We need the piece that clamps a mist-making disc in the side of a window robot's water tank and lets the mist out, two per robot and 100,000 a year. The disc, 16 mm across and 0.6 mm thick, lies between two silicone rings of 16 mm outside, 9 mm inside and 1.5 mm free thickness, in a round seat 5.5 mm deep and 16.7 mm wide at its floor. The seat's axis points 20° below horizontal. From the centre of the seat's face, the robot's flank, upright to within 2°, is 8.8 mm ahead along that axis, with an opening 15.4 mm wide and 17.1 mm high, from 7.9 mm below the axis to 9.2 mm above it, and nothing may stand out of it. The tank has two horizontal 1.7 mm pilot holes, 13 mm to either side and 0.6 mm lower than the centre of the seat's face. The rings must seal without choking the disc's vibration.

The disc must be sealed but free to vibrate, so its squeeze is set by a hard stop and not by the screws. The flange lands on the seat's face, and a 16.3 mm spigot reaches 2.5 mm in. That leaves 3.0 mm for a stack of 3.6 mm, and each ring goes from 1.5 to 1.2 mm.

The bore starts at 9.4 mm, just wider than the ring, and opens to about 11.8 mm where the flank cuts it, so the mist has a widening way out. The nose, 15 mm at its root, fits the opening and is cut on the slant, up to 0.4 mm inside the flank, so that nothing stands out.

The screws run horizontally while the nozzle tilts by 20°. Their seats are therefore cut at that angle, so the heads bear flat, and the holes are slots 2.6 mm wide.

ABS, injection moulded, suits water and these small angled faces. The cone and the nose draw straight out along the axis.

The part in CadQuery (millimetres):

```python
"""Nozzle. Its flange bears on z = 0. Its mouth is cut on the slant, just inside the body's flank, and so are the seats of its screws."""

import math
import cadquery as cq

DRAFT = 0.6
SMALL_CLEAR = 2.6
SMALL_BOSS = 4.8
BODY = 215
NOZZLE_X = 94
NOZZLE_TILT = 20
DISC_D, DISC_T, DISC_SEAL_T, DISC_SQUEEZE, FEED_D = 16, 0.6, 1.5, 0.3, 8
CUP_DEPTH, NOZZLE_D, NOZZLE_T, NOZZLE_SCREW_Y = 5.5, 15, 1.8, 13
DISC_STACK = 2 * (DISC_SEAL_T - DISC_SQUEEZE) + DISC_T


def lean(height, draft=DRAFT):
    return abs(height) * math.tan(math.radians(draft))


NOZZLE_SCREWS = [(NOZZLE_SCREW_Y, 0), (-NOZZLE_SCREW_Y, 0)]


def beyond(z):
    """All that lies outside the upright plane that crosses the nozzle's axis at z."""
    plane = cq.Plane(origin=(0, 0, z), xDir=(1, 0, 0), normal=(0, lean(1, NOZZLE_TILT), 1))
    return cq.Workplane(plane).rect(100, 100).extrude(50)


def turned(profile):
    """Revolves a polygon of (radius, z) about z."""
    return cq.Workplane("XZ").polyline(profile).close().revolve(360, (0, 0, 0), (0, 1, 0))


back, mouth = DISC_STACK - CUP_DEPTH, 12
flank = (BODY / 2 - 0.4 - NOZZLE_X) / math.cos(math.radians(NOZZLE_TILT)) - CUP_DEPTH
seat = NOZZLE_T
slant = lean(NOZZLE_T, NOZZLE_TILT)

bar = (
    cq.Workplane("XY")
    .slot2D(2 * NOZZLE_SCREW_Y + SMALL_BOSS + 1, SMALL_BOSS + 1)
    .extrude(2 * NOZZLE_T, taper=DRAFT)
    .cut(beyond(seat))
)
screw_slots = (
    cq.Workplane("XY")
    .pushPoints([(x, (0.1 - slant) / 2) for x, y in NOZZLE_SCREWS])
    .slot2D(0.1 + slant + SMALL_CLEAR, SMALL_CLEAR, 90)
    .extrude(2 * NOZZLE_T)
)
body = turned([
    (0, back),
    ((DISC_D + 0.3) / 2 - lean(back, 3), back),
    ((DISC_D + 0.3) / 2, 0),
    (DISC_D / 2 + 2, 0),
    (DISC_D / 2 + 2, NOZZLE_T),
    (NOZZLE_D / 2, NOZZLE_T),
    (NOZZLE_D / 2 - lean(mouth - NOZZLE_T), mouth),
    (0, mouth),
])
bore = turned([(0, back), (FEED_D / 2 + 0.7, back), (NOZZLE_D / 2 - 1.2, mouth), (0, mouth)])

result = bar.cut(screw_slots).union(body).cut(bore).cut(beyond(flank))
```
